- Frame of a one-hand block plane; it carries every other piece and slides on the wood. 20,000 a year.
- Datum: where the blade's underside meets the sole; x toward the toe, s up the blade.
- Blade: 41.3 × 2 mm, at 21° to the sole, needing 1.3 mm of side room. It is pressed down at s = 8 to 11 and s = 69, 300 N each, 550 N at worst.
- M6 cap screw at s = 39.5 and M4 lever pivot at s = 60.5, both square to the blade; the lever's seat is 4.2 mm under the blade.
- Toe plate: 43.9 × 3.5 mm, sliding 3.8 mm, with a 10 mm boss 11.5 mm high and a 6 mm screw at x = 24. A 4 mm lever pin stands at x = 10.5.
- M6 upright post at x = -103; a 2.5 mm rocker on a 3 mm cross pin at x = -74.5, 17.9 mm up.
- Pushed with 150 N, gripped by thumb and middle finger.
- Pocket width 60 mm; damp workshops; no masking for paint.

The shape is open on top, with bosses at many heights, so I sand cast it in grey iron, with 1.5° of draft inside and 1.5 mm of stock on the faces to be machined. It is enamelled raw. Sole, cheeks and bed are cut afterwards and stay bare, which avoids masking.

The floor is 4 mm thick. Where the blade is pressed, it rests on a full-width ramp behind the mouth and on top of a pedestal. Both are milled in one plane. A central rib joins them and thickens into a boss for the cap screw.

The toe recess is 44 mm wide, which gives the plate 0.1 mm of play and leaves two 3.5 mm rails, for 51 mm overall. A 2.8 mm slit in the pedestal takes the rocker. The post's hole is drilled flat and stops 1.9 mm above the sole. Each cheek has a finger hollow 32 × 16 mm and 1 mm deep, which leaves 2.5 mm of wall.

CAD program (FreeCAD, mm):

```python
"""Body."""

import math

import FreeCAD as App
import Part
from FreeCAD import Vector

HEEL, TOE, WIDTH, END_BULGE, POST_X = -109, 47, 51, 6, -103
FLOOR, DECK, INSIDE, DRAFT, ROOT_R, RIM_R = 4, 7, 43.4, 1.5, 2, 1.2
GRIP_X, GRIP_Z, GRIP_L, GRIP_H, GRIP_DEPTH = -25, 14.5, 32, 16, 1
CHEEK = [(HEEL - 2, 7.2), (-69, 10, 50), (GRIP_X, 35.5, 40), (16.5, 11.5, 50), (TOE + 2, 7.3)]
PAD_Z, PAD_W, PAD_END, WALL_Z, WALL_END = 14, 17, 34.5, 13, 10.5
RAMP_END, RAMP_CUT, RIB, SPINE_W = -23, 32, 3, 14
SPINE = [(POST_X, RIB), (-88, RIB, 3), (-84, SPINE_W / 2, 4), (-55, SPINE_W / 2, 4), (-51, RIB, 3), (-47, RIB, 3), (-43, SPINE_W / 2, 6), (-34, SPINE_W / 2, 6),
         (-30, RIB, 3), (RAMP_END + 2, RIB)]  # half its plan
PEDESTAL = [(-85, DECK, 2), (-84, 13, 4), (-73, 28), (-73, 32)]  # its rear slope
SLIT_AT, SLIT_D, SLIT_W = (-80, 29), 40, 2.8
MOUTH_W, MOUTH_BACK, THROAT, THROAT_R, RECESS_R = 44, -1.5, -1.5, 3, 1.5
STOCK = 1.5  # on cast faces that are machined
BED_ANGLE = 21
BED_SLOPE = math.tan(math.radians(BED_ANGLE))
BED = App.Placement(
    Vector(0, 0, 0),
    App.Rotation(Vector(-1, 0, BED_SLOPE), Vector(0, -1, 0), Vector(BED_SLOPE, 0, 1), "ZXY"),
)
PLATE_T = 3.5
POCKET_W = 11
POCKET_Z = 11.8
STEM_SLOT_W = 6.6
STROKE = 3.8
KNOB_X = 24
THREAD, PITCH = 6, 1
PIN_X = 10.5
PIN_D = 4
PIN_L = 7.5
POST_BOSS_D = 10
POST_BOSS_Z = 11
POST_TAP = 7.5
ROCKER_S = 76
ROCKER_ARM = 10
AXLE_D = 3
ROCKER_AT = BED.multVec(Vector(ROCKER_S, 0, -ROCKER_ARM))
LATERAL_Z = -4.2
PIVOT_S = 60.5
PIVOT_THREAD = 4
PIVOT_PITCH = 0.7
PIVOT_TAP = 8.5
SEAT_FROM, SEAT_TO, RELIEF_W, RELIEF_Z = 44.3, 67.1, 10.5, -5.7
SCREW_S = 39.5
SCREW_TAP = 10.5

X, Y, Z = Vector(1, 0, 0), Vector(0, 1, 0), Vector(0, 0, 1)


def tand(angle):
    return math.tan(math.radians(angle))


def arc_radius(chord, rise):
    return (chord * chord / 4 + rise * rise) / (2 * rise)


def bed(shape, s, z=0):
    """The shape set parallel to the bed, s up the slope and z above it."""
    shape.Placement = App.Placement(BED.multVec(Vector(s, 0, z)), BED.Rotation)
    return shape


def outline(corners, u=X, v=Y, origin=Vector(0, 0, 0)):
    """A face from corners, rounded where they name a radius."""
    points = [origin + u * c[0] + v * c[1] for c in corners]
    spans = []
    for i, c in enumerate(corners):
        point = points[i]
        if len(c) < 3:
            spans.append([point])
            continue
        r = c[2]
        before = (points[i - 1] - point).normalize()
        after = (points[(i + 1) % len(points)] - point).normalize()
        half = before.getAngle(after) / 2
        reach = r / math.tan(half)
        middle = point + (before + after).normalize() * (r / math.sin(half) - r)
        spans.append([point + before * reach, middle, point + after * reach])
    edges = []
    for span, following in zip(spans, spans[1:] + spans[:1]):
        if len(span) == 3:
            edges.append(Part.Arc(*span).toShape())
        edges.append(Part.LineSegment(span[-1], following[0]).toShape())
    return Part.Face(Part.Wire(edges))


def rounded(start, length, width, r, z=0):
    """A rectangle with round corners that runs from start along x."""
    end, half = start + length, width / 2
    return outline(
        [(start, -half, r), (end, -half, r), (end, half, r), (start, half, r)], origin=Vector(0, 0, z)
    )


def block(start, length, width, height, z=0):
    """A block that runs from start along x, centred across."""
    return Part.makeBox(length, width, height, Vector(start, -width / 2, z))


def across(corners, half):
    """A prism from its side view, reaching half to each side."""
    return outline(corners, X, Z, Vector(0, half, 0)).extrude(Vector(0, -2 * half, 0))


def mirrored(half):
    return half + [(-c[0], *c[1:]) for c in reversed(half)]


def tapped(d, pitch, depth, point=20):
    """The room of a blind thread, and of the drill that runs on under it. A flat drill (point 0) spares the sole."""
    r, end = (d - pitch) / 2, -depth - 1.6 * pitch
    profile = [(0, 0), (d / 2, 0), (d / 2, -depth), (r, -depth), (r, end), (0, end - r * tand(point))]
    return outline(profile, X, Z).revolve(Vector(0, 0, 0), Z, 360)


def body_casting():
    """The body as cast, with stock on sole, cheeks, bed and pads."""
    # rib, cap screw boss and pedestal
    sections = []
    for rise in (0, 28):
        half = [(c[0], c[1] - rise * tand(DRAFT), *c[2:]) for c in SPINE]
        plan = outline(
            half + [(c[0], -c[1], *c[2:]) for c in reversed(half)], origin=Vector(0, 0, FLOOR - 1 + rise)
        )
        sections.append(plan.OuterWire)
    spine = (
        Part.makeLoft(sections, True, True)
        .cut(bed(block(-150, 300, 100, 100), 0, STOCK))
        .cut(across([(HEEL, DECK), *PEDESTAL, (HEEL, PEDESTAL[-1][1])], WIDTH))
    )

    # deck, throat wall and knob pad
    toe = across(
        [(-1, 0), (-1, WALL_Z), (WALL_END - 0.5, WALL_Z, RIM_R), (WALL_END, DECK), (TOE + 2, DECK), (TOE + 2, 0)],
        INSIDE / 2 + 1,
    )
    height = PAD_Z + STOCK - DECK
    inset = height * tand(3 * DRAFT)
    pad = Part.makeLoft(
        [
            rounded(0, PAD_END, PAD_W, 2, DECK).OuterWire,
            rounded(inset, PAD_END - 2 * inset, PAD_W - 2 * inset, 2 - inset, DECK + height).OuterWire,
        ],
        True,
        True,
    )
    toe = toe.fuse(pad)
    roots = [
        e
        for e in toe.Edges
        if abs(e.CenterOfMass.z - DECK) < 1e-4
        and WALL_END - 1 < e.CenterOfMass.x < PAD_END + 1
        and abs(e.CenterOfMass.y) < INSIDE / 2
    ]
    toe = toe.makeFillet(ROOT_R, roots).cut(bed(block(0, 100, 100, 100, -50), THROAT + STOCK))

    trough = outline(
        mirrored([(INSIDE / 2, FLOOR, ROOT_R), (INSIDE / 2 + 40 * tand(DRAFT), FLOOR + 40)]),
        Y,
        Z,
        Vector(-200, 0, 0),
    ).extrude(Vector(400, 0, 0))
    casting = across([(CHEEK[0][0], -STOCK), *CHEEK, (CHEEK[-1][0], -STOCK)], WIDTH / 2 + STOCK).cut(trough)
    rims = [
        e
        for e in casting.Edges
        if abs(e.CenterOfMass.y) < WIDTH / 2
        and e.BoundBox.XLength > 1
        and e.CenterOfMass.z > FLOOR + ROOT_R
    ]
    casting = casting.makeFillet(RIM_R, rims)
    # the cheeks drop to the floor at the heel
    casting = casting.cut(
        across(
            [(HEEL, FLOOR), (HEEL + END_BULGE, FLOOR), (HEEL + END_BULGE + 1.5, DECK + 0.5, 5), (HEEL + 20, DECK + 2), (HEEL, DECK + 2)],
            WIDTH,
        )
    )
    height = POST_BOSS_Z + STOCK - FLOOR + 1
    boss = Part.makeCone(
        POST_BOSS_D / 2 + height * tand(DRAFT), POST_BOSS_D / 2, height, Vector(POST_X, 0, FLOOR - 1)
    )
    casting = casting.fuse(spine).fuse(boss)
    roots = [
        e
        for e in casting.Edges
        if abs(e.CenterOfMass.z - FLOOR) < 1e-4
        and HEEL < e.CenterOfMass.x < RAMP_END + 1
        and abs(e.CenterOfMass.y) < SPINE_W
    ]
    casting = casting.makeFillet(ROOT_R, roots)
    # ramp
    top = -RAMP_END * tand(BED_ANGLE) + STOCK + 0.3
    ramp = across(
        [(RAMP_END - 4, 0), (RAMP_END - 4, FLOOR), (RAMP_END - 0.3, FLOOR, ROOT_R), (RAMP_END, top), (2, top + (RAMP_END - 2) * tand(BED_ANGLE)), (2, 0)],
        INSIDE / 2 + 1,
    )
    casting = casting.fuse(ramp).fuse(toe)

    # bulged ends, with draft
    radius = arc_radius(WIDTH, END_BULGE)
    for start, centre, turn in ((HEEL - 5, HEEL + radius, 0), (TOE - 15, TOE - radius, 180)):
        bulge = Part.makeCone(radius, radius - 40 * tand(1), 40, Vector(centre, 0, -STOCK))
        bulge.rotate(Vector(centre, 0, 0), Z, turn)  # keeps the seam off the end face
        casting = casting.cut(block(start, 20, WIDTH + 10, 40, -STOCK).cut(bulge))
    return casting


body = body_casting().common(block(-150, 300, WIDTH, 50))

# finger hollows
long_r, cross_r = arc_radius(GRIP_L, GRIP_DEPTH), arc_radius(GRIP_H, GRIP_DEPTH)
for side in (1, -1):
    centre = Vector(GRIP_X, side * (WIDTH / 2 - GRIP_DEPTH + long_r), GRIP_Z)
    low = centre + Vector(long_r - cross_r, 0, -cross_r)
    high = centre + Vector(long_r - cross_r, 0, cross_r)
    section = Part.Wire(
        [
            Part.Arc(low, centre + Vector(long_r, 0, 0), high).toShape(),
            Part.LineSegment(high, low).toShape(),
        ]
    )
    body = body.cut(Part.Face(section).revolve(centre, Z, 360))

# mouth, and recess for the toe plate with room for its boss and the knob's stem
body = body.cut(rounded(MOUTH_BACK, 2 * TOE, MOUTH_W, RECESS_R).extrude(Vector(0, 0, PLATE_T)))
for width, top in ((POCKET_W, POCKET_Z), (STEM_SLOT_W, 2 * PAD_Z)):
    r, back, front = width / 2, KNOB_X - STROKE / 2, KNOB_X + STROKE / 2
    slot = Part.Wire(
        [
            Part.LineSegment(Vector(back, -r, 0), Vector(front, -r, 0)).toShape(),
            Part.Arc(Vector(front, -r, 0), Vector(front + r, 0, 0), Vector(front, r, 0)).toShape(),
            Part.LineSegment(Vector(front, r, 0), Vector(back, r, 0)).toShape(),
            Part.Arc(Vector(back, r, 0), Vector(back - r, 0, 0), Vector(back, -r, 0)).toShape(),
        ]
    )
    body = body.cut(Part.Face(slot).extrude(Vector(0, 0, top)))

# knob pad and post boss
post_tap = tapped(THREAD, PITCH, POST_TAP, point=0)
post_tap.translate(Vector(POST_X, 0, POST_BOSS_Z))
body = (
    body.cut(block(0, TOE, PAD_W, 5, PAD_Z))
    .cut(Part.makeCylinder(PIN_D / 2 + 0.05, PIN_L + 1, Vector(PIN_X, 0, PAD_Z - (PIN_L + 1))))
    .cut(Part.makeCylinder(POST_BOSS_D, 5, Vector(POST_X, 0, POST_BOSS_Z)))
    .cut(post_tap)
)

# throat, bed and seat of the lateral lever
throat = (
    rounded(THROAT, RAMP_CUT, MOUTH_W, THROAT_R)
    .extrude(Vector(0, 0, 30))
    .fuse(block(THROAT, 90, SPINE_W + 6, 30))
    .removeSplitter()
)
body = body.cut(bed(throat, 0))
for end, z in ((SEAT_TO, LATERAL_Z), (SEAT_FROM + RELIEF_W, RELIEF_Z)):
    body = body.cut(bed(block(0, end - SEAT_FROM, SPINE_W + 6, 10), SEAT_FROM, z))
body = body.cut(bed(tapped(THREAD, PITCH, SCREW_TAP), SCREW_S))
body = body.cut(bed(tapped(PIVOT_THREAD, PIVOT_PITCH, PIVOT_TAP), PIVOT_S, LATERAL_Z))

# slit and pin hole for the rocker
body = body.cut(
    Part.makeCylinder(SLIT_D / 2, SLIT_W, Vector(SLIT_AT[0], -SLIT_W / 2, SLIT_AT[1]), Y)
).cut(
    Part.makeCylinder(AXLE_D / 2, 2 * SPINE_W, Vector(ROCKER_AT.x, -SPINE_W, ROCKER_AT.z), Y)
)

result = body.removeSplitter()
Part.show(result)
```
